Design the shaft of a small motor that drives a propeller directly. Datum: upper face of the upper bearing, upward positive, mm.

- Bearings: 4 bore, from 0 to -4 and from -6.5 to -10.5. Inner rings are 5.6 outside. The rotor must pull out by hand for service.
- Bell: 5.5 bore, held fast on the shaft, from +1.1 to +5.5.
- Propeller: 5 bore, from +5.5 to +13. Above it is an M5 lock nut, 7 high. Its thread must pass through the bell's bore at assembly.
- Below: an M2 x 4 screw with a 0.5 washer keeps the rotor in. It squeezes an O-ring of 1 cord against the lower bearing.
- Thrust 12 N upward, 0.15 N m, 30,000 rpm. Crashes load the propeller sideways.
- Outdoors. 12,000 a year.

A crash is the hard case: a side blow at the hub, about 9 mm above the bearing, bends the 4 mm journal. I take 42CrMo4 bar, already quenched and tempered. With a yield of about 900 MPa, the journal takes 900 x 6.28 / 9.25 = 610 N before it bends. No hardening follows the turning, so nothing warps. The journal and the bell's seat are then ground. This steel rusts outdoors, and rust would lock a bare journal in its bearings. So the journal and the M5 end are wiped with rust-preventive oil, and again whenever the rotor is out. The first wipe waits until the rotor is complete, because oil in the bell's press fit would weaken its grip. The M2 thread stays dry, so that thread lock holds its screw.

Diameters step so that everything assembles from its own end. The journal is 3.996 mm and slides in the bearings. A 5.6 mm collar touches only the inner ring, and a 7 mm shoulder carries the bell. The bell's seat is 5.53 mm, a 0.03 mm press, and the M5 end passes through that bore freely. The thread starts 2 mm inside the hub and ends flush with the nut's top.

The lower end stands 0.8 mm out of the bearing. The washer stops on it and squeezes the O-ring by 0.2 mm, a repeatable preload.

CAD program (build123d, mm):

```python
"""Motor shaft. The brief's datum, the upper face of the upper bearing, lies at z = 13.5 (TUBE_TOP); z points upward."""

import math
from build123d import *

TUBE_TOP = 13.5
BEARING_BORE = 4
BEARING_SLIP = 0.004
BELL_UNDER = 14.6
SEAT_Z = 19
SHAFT_D, SHAFT_TOP, THREAD_FROM = 5, 33.5, 24.5  # M5 propeller shaft; it runs through the nut's nylon insert
JOURNAL_D, COLLAR_D, SHAFT_PRESS, STUD_D, SHAFT_END = BEARING_BORE - BEARING_SLIP, 5.6, 0.03, 4.98, 2.2
BELL_BORE, SHOULDER_D, SHOULDER_T = 5.5, 7, 0.7  # the thread passes freely through the bell's seat
KEEPER_THREAD = 5
KEEPER_DRILLED = 6.5
LEAD_IN = 0.3


def outline(corners):
    """A face through corners (x, y, radius)."""
    rounds = []
    for before, (x, y, r), after in zip(corners[-1:] + corners[:-1], corners, corners[1:] + corners[:1]):
        at = Vector(x, y)
        a, b = (Vector(*before[:2]) - at).normalized(), (Vector(*after[:2]) - at).normalized()
        half = math.radians(a.get_angle(b)) / 2
        reach = r / math.tan(half)
        rounds.append((at + a * reach, at + (a + b).normalized() * (r / math.sin(half) - r), at + b * reach) if r else (at, None, at))
    edges = []
    for (start, middle, end), following in zip(rounds, rounds[1:] + rounds[:1]):
        edges += [Edge.make_three_point_arc(start, middle, end)] if middle else []
        edges += [Edge.make_line(end, following[0])]
    face = Face(Wire(edges))
    return face if face.normal_at().Z > 0 else -face


def profile(points):
    """The section of a round piece from (diameter, z) points."""
    return Plane.XZ * outline([(d / 2, z, 0) for d, z in points])


def tapped_hole(d, core, thread, drilled):
    """(diameter, depth) of a blind tapped hole, from its point to its mouth."""
    return [(0, drilled + core / 2 / math.tan(math.radians(59))), (core, drilled), (core, thread), (d, thread), (d, 0)]


def shaft_journal():
    """(diameter, z) from the lower end, over the collar on the bearing's inner ring, up to the shoulder's rim."""
    return [(JOURNAL_D - 2 * LEAD_IN, SHAFT_END), (JOURNAL_D, SHAFT_END + LEAD_IN), (JOURNAL_D, TUBE_TOP), (COLLAR_D, TUBE_TOP),
            (COLLAR_D, BELL_UNDER - SHOULDER_T), (SHOULDER_D, BELL_UNDER - SHOULDER_T)]


def shaft_stud():
    """(diameter, z) from the shoulder's rim up to the threaded end."""
    seat = BELL_BORE + SHAFT_PRESS
    return [(SHOULDER_D, BELL_UNDER), (seat, BELL_UNDER), (seat, SEAT_Z - 0.8), (STUD_D, SEAT_Z - LEAD_IN), (STUD_D, THREAD_FROM),
            (SHAFT_D, THREAD_FROM), (SHAFT_D, SHAFT_TOP - 0.5), (SHAFT_D - 1, SHAFT_TOP)]


hole = [(d, SHAFT_END + z) for d, z in tapped_hole(2, 1.6, KEEPER_THREAD, KEEPER_DRILLED)]
with BuildPart() as shaft:  # the journal and the M5 end are wiped with rust-preventive oil once the rotor is complete
    revolve(profile(hole + shaft_journal() + shaft_stud() + [(0, SHAFT_TOP)]), Axis.Z)

result = shaft.part
```
